Design the part that carries one side's running gear in a small tracked robot. We need 4,000 a year.

Datum: x = 0 at the middle axle, y = 0 at the outer face with y inward, z = 0 at the floor. All axles lie at z = 24.2.

- Middle axle: 5 mm stud at x = 0.
- End axle: 5 mm stud at x = -54.7, adjustable 1.5 mm each way by an M3 screw along x at y = 9.5. Its nut, 12 mm across, is tightened from above.
- Gear motor at x = 54.7: 7 mm boss, two M3 threads 17 mm apart along x, body 25 mm across, running inward.
- Tub: seat at z = 13.5; 3 mm pins at x = -38 and 18; M3 screws from below at x = -50, -10 and 30; all at y = 10.

A wheel may take a 50 N knock, 16.5 mm outside the outer face. Stay within x = ±75 and below z = 45. Use is indoors and dry.

One plate has to hold three axle positions true and stand on the tub, so I cut it from 1.5 mm galvanised sheet by laser and fold it three times. All the axle and motor holes then lie in one flat web.

The foot and a 6.5 mm top flange make it a channel, which stiffens the web against the 50 N knock. The foot stops at x = 38, because the motor's body starts at 42 and hangs lower than the foot. The flange starts at x = -30, so the end axle's nut stays open from above.

The end axle gets a slot with 1.5 mm of movement each way. A folded tab at x = -67.5 takes the pull of its adjusting screw.

In the foot, one pin has a round 3.2 mm hole and the other a slot 1 mm longer, so spacing errors do not jam it. Three 4.2 mm holes take M3 clinch nuts for the screws from below.

CAD program (FreeCAD, mm):

```python
"""Side bracket. The right one, a channel; y = 0 is its outer face, and foot, top flange and tab point to +y."""

import math
import FreeCAD as App
import Part
from FreeCAD import Vector

TEETH = 36
TRACK_TEETH = 94
PITCH_R = 21.6  # line of the track's cords
PITCH = 2 * math.pi * PITCH_R / TEETH
SPACING = PITCH * (TRACK_TEETH - TEETH) / 4  # from axle to axle
AXLE_Z = 24.2
MOTOR_BOSS = 7
MOTOR_HOLES = 17
BRACKET_T, BRACKET_BEND, BRACKET_CORNER, M3_CLEAR = 1.5, 1.5, 3, 3.4
BRACKET_X = (-67.5, 70)
BRACKET_FOOT_Z, BRACKET_WEB_Z, BRACKET_TOP_Z = 13.5, (17, 36.5), 40
BRACKET_FOOT_X, BRACKET_FOOT_W = (-58, 38), 15
BRACKET_FLANGE_X, BRACKET_FLANGE_W = -30, 6.5  # the top flange stiffens the web at the motor, and leaves the end axle's nut and the clinch nuts open from above
TAB_W, TAB_TOP_Z, TENSION_SCREW_Y = 15, 31.5, 9.5  # the tab that the tension screw pulls against; from the outer face
BRACKET_HOLE_Y = 10  # from the outer face
BRACKET_SCREWS, BRACKET_PINS, BRACKET_PIN_D = (-50, -10, 30), (-38, 18), 3
PIN_HOLE, PIN_SLOT = BRACKET_PIN_D + 0.2, 1  # the first pin stands in a slot
CLINCH_HOLE = 4.2  # for an M3 self-clinching nut
AXLE_HOLE, TENSION = 5.2, 1.5
X, Y, Z = Vector(1, 0, 0), Vector(0, 1, 0), Vector(0, 0, 1)


def bore(places, d, z0, z1):
    """Straight holes between two heights."""
    return [Part.makeCylinder(d / 2, abs(z1 - z0), Vector(x, y, min(z0, z1))) for x, y in places]


def slot(center, length, d, axis, depth):
    """Slot along x, with its length from centre to centre."""
    a, b = center - X * (length / 2), center + X * (length / 2)
    side, end = axis.cross(X) * (d / 2), X * (d / 2)
    edges = [Part.LineSegment(a + side, b + side).toShape(),
             Part.Arc(b + side, b + end, b - side).toShape(),
             Part.LineSegment(b - side, a - side).toShape(),
             Part.Arc(a - side, a - end, a + side).toShape()]
    return Part.Face(Part.Wire(edges)).extrude(axis * depth)


def folded_edge(width):
    """Section of a bracket's flange: its outer corner lies at the origin, the flange runs along +x, and a stub of the web along +y."""
    outer = BRACKET_BEND + BRACKET_T
    outer_mid = outer - outer * math.sqrt(0.5)
    inner_mid = outer - BRACKET_BEND * math.sqrt(0.5)
    flange = Part.makePolygon([Vector(outer, 0, 0), Vector(width, 0, 0), Vector(width, BRACKET_T, 0), Vector(outer, BRACKET_T, 0)])
    inner_bend = Part.Arc(Vector(outer, BRACKET_T, 0), Vector(inner_mid, inner_mid, 0), Vector(BRACKET_T, outer, 0)).toShape()
    stub = Part.makePolygon([Vector(BRACKET_T, outer, 0), Vector(BRACKET_T, outer + 1, 0), Vector(0, outer + 1, 0), Vector(0, outer, 0)])
    outer_bend = Part.Arc(Vector(0, outer, 0), Vector(outer_mid, outer_mid, 0), Vector(outer, 0, 0)).toShape()
    return Part.Face(Part.Wire(flange.Edges + [inner_bend] + stub.Edges + [outer_bend]))


(rear, front), (heel, toe), (low, high) = BRACKET_X, BRACKET_FOOT_X, BRACKET_WEB_Z
web_end = rear + BRACKET_BEND + BRACKET_T + 0.5

flanges = []
for width, corner, along, length in ((BRACKET_FOOT_W, Vector(heel, 0, BRACKET_FOOT_Z), X, toe - heel),
                                     (BRACKET_FLANGE_W, Vector(front, 0, BRACKET_TOP_Z), -X, front - BRACKET_FLANGE_X),
                                     (TAB_W, Vector(rear, 0, TAB_TOP_Z), -Z, TAB_TOP_Z - low)):
    section = folded_edge(width)
    section.Placement = App.Placement(corner, App.Rotation(Y, along.cross(Y), along))
    flanges.append(section.extrude(along * length))

outline = [(web_end, low), (front, low), (front, high), (BRACKET_FLANGE_X, high), (BRACKET_FLANGE_X, TAB_TOP_Z), (web_end, TAB_TOP_Z)]
points = [Vector(x, 0, z) for x, z in outline]
web = Part.Face(Part.makePolygon(points + points[:1])).extrude(Y * BRACKET_T)
corners = [Vector(x, BRACKET_T / 2, z) for x, z in ((front, low), (BRACKET_FLANGE_X, TAB_TOP_Z))]
web = web.makeFillet(BRACKET_CORNER, [e for e in web.Edges if any(e.CenterOfMass.distanceToPoint(c) < 0.01 for c in corners)])
bracket = web.multiFuse(flanges).removeSplitter()

holes = [
    Part.makeCylinder(AXLE_HOLE / 2, BRACKET_T, Vector(0, 0, AXLE_Z), Y),
    slot(Vector(-SPACING, 0, AXLE_Z), 2 * TENSION, AXLE_HOLE, Y, BRACKET_T),  # sets the track's tension
    Part.makeCylinder(MOTOR_BOSS / 2 + 0.1, BRACKET_T, Vector(SPACING, 0, AXLE_Z), Y),
]
for x in (SPACING - MOTOR_HOLES / 2, SPACING + MOTOR_HOLES / 2):
    holes.append(Part.makeCylinder(M3_CLEAR / 2, BRACKET_T, Vector(x, 0, AXLE_Z), Y))
holes.append(Part.makeCylinder(M3_CLEAR / 2, BRACKET_T, Vector(rear, TENSION_SCREW_Y, AXLE_Z), X))
holes += bore([(x, BRACKET_HOLE_Y) for x in BRACKET_SCREWS], CLINCH_HOLE, BRACKET_FOOT_Z, low)
holes += bore([(BRACKET_PINS[1], BRACKET_HOLE_Y)], PIN_HOLE, BRACKET_FOOT_Z, low)
holes.append(slot(Vector(BRACKET_PINS[0], BRACKET_HOLE_Y, BRACKET_FOOT_Z), PIN_SLOT, PIN_HOLE, Z, BRACKET_T))

result = bracket.cut(holes).removeSplitter()
Part.show(result)
```
